This plate carries all the wheels of one rubber track on a 74 kg snow robot. It stands upright inside the belt loop. Coordinates are (forward from the body's rear wall, up from the ground), in mm.

- Drive cartridge: centre (119, 210), pilot 59.95, four M6 threads on a 38 radius, at 0, 90, 180 and 270 degrees.
- Four stub axles with 13.96 spigots: forward 38, 161, 266, 413; height 55.
- Idler axle: (497, 133), to be set 21 back, for laying the belt on, and 10 forward. Its nut is 14 wide and 22 long.
- Jack block for the idler: two M5 screws at (408, 120) and (408, 146). Its M6 jack screw runs lengthwise at height 133, 4.3 out from the plate's outer face. The screw's head and nut, 11.5 over their corners, need an opening in the plate from 356 to 401 forward.
- Three cross beams: M8 screws at forward 100, 340 and 460, each ±11, height 76.
- Cover posts, M6: (107, 103), (314, 102), (387, 152).
- A 32 mm turning hub passes at (340, 140).

The belt's inner face wraps radii of 62 at the cartridge, 41 at the end axles and 58 at the idler; stay 5 mm inside it. The belt can pull the idler back with 1,500 N, 56 mm out from the plate's inner face. Salt and snow; 120 a year.

Everything here is a hole in one plane, so a flat plate does the job: 7.94 mm 6061-T6, laser-cut and then anodised against salt.

The idler's pull sets the thickness. 1,500 N acting 52 mm from the plate's middle gives 78 N m. Beside the slot about 85 mm of plate height is left, so the stress is near 90 MPa if the section shares it evenly. That is well inside the alloy's strength.

A laser edge is too rough to hold an axle square, so the four axle seats are reamed to 14 mm. The jack block's two holes are tapped M5. The other screw holes have clearance, because the cartridge's pilot locates the plate.

The idler's slot is 14.3 mm wide, which keeps its nut from turning. The hub passes through a 36 mm hole with 2 mm all round. Windows between the axles take out weight, and the one behind the jack block also clears the jack screw's head and nut, which dip 1.5 mm into the plate. The outline stays at least 7 mm inside the belt with the idler in its middle place. With the idler 21 back, the nose's lower corner is only 3.7 mm inside, 1.3 short of the 5 asked, and its upper corner 4.6 mm. The idler goes there only while the belt is laid on, slack and at rest, so nothing rubs. The need is still missed: the nose's front edge must move 2 mm back, from 527 to 525 forward. Both corners are then at least 5.4 mm inside, and nearly 7 mm of metal is left ahead of the slot.

The model, in CadQuery:

```python
"""Track plate. Carries the axles and the sprocket's cartridge; the idler's nut slides in the slot"""

import math
import cadquery as cq

SIDES = (-1, 1)  # the two holes of a pair, either side of its middle
PLATE = 7.94
CLEAR = {3: 3.4, 4: 4.5, 5: 5.5, 6: 6.6, 8: 9, 10: 10.5}
FLOOR_Z = 86
BEAM_W = 40
BEAM_H = 20
REAR_BEAM_Y = 100
NOSE_BEAM_Y = 460
BEAM_PAIR = 11
CARCASS = 9
BAR_H = 5
SPROCKET = (119, 210)
IDLER = (497, 133)
TENSION = (-21, 10)
ROAD_Y, ROAD_R = (38, 161, 266, 413), 41
ROAD_Z = BAR_H + CARCASS + ROAD_R
SPIGOT_D = 14
NUT_W = 14
NUT_LONG = 22
POSTS = ((107, 103), (314, 102), (387, 152))
JACK_Y = 408
JACK_PAIR = 13
PILOT_D = 60
DRIVE_BOLT_R = 38
PIVOT = (340, 140)
HUB_D = 32


def polar(r, angle, centre=(0, 0)):
    return centre[0] + r * math.cos(math.radians(angle)), centre[1] + r * math.sin(math.radians(angle))


def circle_of(count, r, first=0, centre=(0, 0)):
    return [polar(r, first + 360 * k / count, centre) for k in range(count)]


def rectangle(u0, u1, v0, v1, r=0):
    return [(u0, v0, r), (u1, v0, r), (u1, v1, r), (u0, v1, r)]


def prism(corners):
    """A plate-thick prism through corners (y, z) or (y, z, radius)."""
    body = cq.Workplane("YZ").polyline([c[:2] for c in corners]).close().extrude(PLATE)
    for u, v, *radius in corners:
        if any(radius):
            body = body.edges(cq.selectors.NearestToPointSelector((PLATE / 2, u, v))).fillet(radius[0])
    return body


PLATE_BOLTS = circle_of(4, DRIVE_BOLT_R, 0, SPROCKET)
BEAM_BOLTS = [(y + k * BEAM_PAIR, FLOOR_Z - BEAM_H / 2) for y in (REAR_BEAM_Y, PIVOT[0], NOSE_BEAM_Y) for k in SIDES]
JACK_BOLTS = [(JACK_Y, IDLER[1] + k * JACK_PAIR) for k in SIDES]

(y, z), (u, v), reach = IDLER, SPROCKET, (NUT_LONG - NUT_W) / 2
part = prism([(14, 37, 12), (430, 37, 14), (NOSE_BEAM_Y + BEAM_W / 2, FLOOR_Z - BEAM_H, 10), (y + 30, z - 22, 14), (y + 30, z + 28, 16), (360, 174),
              (u + 54, v + 6, 20), (u + 35, v + 49, 26), (u - 35, v + 49, 26), (u - 53, v - 5), (14, 76, 14)])

for corners in ([(50, 96, 6), (88, 96, 6), (88, 118, 6), (128, 122, 6), (128, 80, 6), (236, 80, 8), (176, 154, 10), (76, 154, 8)],
                [(262, 82, 8), (294, 82, 8), (294, 126, 6), (308, 126, 5), (308, 166, 6), (192, 190, 6), (190, 166, 8)],
                rectangle(372, NOSE_BEAM_Y - 30, 80, 106, 6),
                rectangle(PIVOT[0], JACK_Y - 6.5, z - 10, z + 10, 4)):
    part = part.cut(prism(corners))

for a, b in zip(ROAD_Y, ROAD_Y[1:]):
    part = part.pushPoints([((a + b) / 2, ROAD_Z - 1)]).slot2D(b - a - 2 * 34 + 18, 18).cutBlind(PLATE)

travel = TENSION[1] - TENSION[0] + 2 * reach
part = (
    part.pushPoints([(y + sum(TENSION) / 2, z)]).slot2D(travel + NUT_W + 0.3, NUT_W + 0.3).cutBlind(PLATE)
    .pushPoints([SPROCKET]).circle((PILOT_D + 0.3) / 2).cutBlind(PLATE)
    .pushPoints([(road, ROAD_Z) for road in ROAD_Y]).circle(SPIGOT_D / 2).cutBlind(PLATE)
    .pushPoints([PIVOT]).circle((HUB_D + 4) / 2).cutBlind(PLATE)
    .pushPoints([*PLATE_BOLTS, *POSTS]).circle(7 / 2).cutBlind(PLATE)
    .pushPoints(BEAM_BOLTS).circle(CLEAR[8] / 2).cutBlind(PLATE)
    .pushPoints(JACK_BOLTS).circle(5 / 2).cutBlind(PLATE)
)

result = part
```
